Inside our vacuum chamber two things have to be held 162 mm away from a wall. Four posts carry a sheet deck above the floor, and four more hang a lamp pan below the lid. One design should serve both places, which makes eight a machine and 160 a year.

The floor has blind M6 holes 12 mm deep, and the lid has blind M6 holes 13 mm deep. At the far end, M6 × 12 screws hold the work: they pass through 3 mm of deck, or 4 mm of pan and lamp fittings. Deck and shields weigh about 6.3 kg, the lamp unit about 1.4 kg.

The chamber goes down to 2 × 10⁻⁷ mbar, so air caught in a hole would leak out for hours. The upper posts stand close to 2 kW of lamps. The deck comes off often for cleaning, while the posts stay.

Both uses need the same 162 mm and the same M6 threads, so one post fits all eight places. It is turned from stainless 304, which stands the lamps' heat and gives off little gas.

A 9 mm stud enters the floor or lid without reaching the bottom of its hole, and an undercut lets the shoulder sit flat. The other end has an M6 hole 12 mm deep, for a screw that enters by 8 or 9 mm.

Both threads end in blind holes, so both are vented. A 1.6 mm bore runs up through the stud to a 2 mm cross hole just above the shoulder. A second cross hole opens the bottom of the upper thread.

The body is 10 mm across. A deck post carries 6.3 × 9.81 / 4 = 15 N, while even one with a free top would buckle only at π² × 193,000 × 491 / (4 × 162²) = 8,900 N.

The part in FreeCAD (millimetres):

```python
"""Long standoff."""

import FreeCAD as App
import Part
from FreeCAD import Vector

UP = Vector(0, 0, 1)
DOWN = Vector(0, 0, -1)
RIGHT = Vector(1, 0, 0)
STANDOFF_L = 162  # four carry the deck above the floor, and four hang the lamp pan below the lid


def shank(d, length):
    tip = min(0.12 * d, 0.6)
    return [(0, -length), (d / 2 - tip, -length), (d / 2, tip - length), (d / 2, 0)]


def standoff(d, height, stud=9):
    """A post with an M6 stud under it and an M6 hole on top; both are vented."""
    profile = [*shank(6, stud)[:-1], (3, -1.5), (2.3, -1.5), (2.3, 0), (d / 2, 0), (d / 2, height), (0, height)]
    points = [Vector(r, 0, z) for r, z in profile]
    face = Part.Face(Part.makePolygon(points + points[:1]))
    post = face.revolve(Vector(0, 0, 0), UP, 360)

    holes = [
        Part.makeCylinder(3, 12, Vector(0, 0, height), DOWN),
        Part.makeCylinder(0.8, stud + 4, Vector(0, 0, -stud), UP),
    ]
    for z in (4, height - 11.5):
        # the cross vents run 1 mm past the post on each side
        holes.append(Part.makeCylinder(1, d + 2, Vector(-d / 2 - 1, 0, z), RIGHT))
    for hole in holes:
        post = post.cut(hole)
    return post


result = standoff(10, STANDOFF_L)
Part.show(result)
```
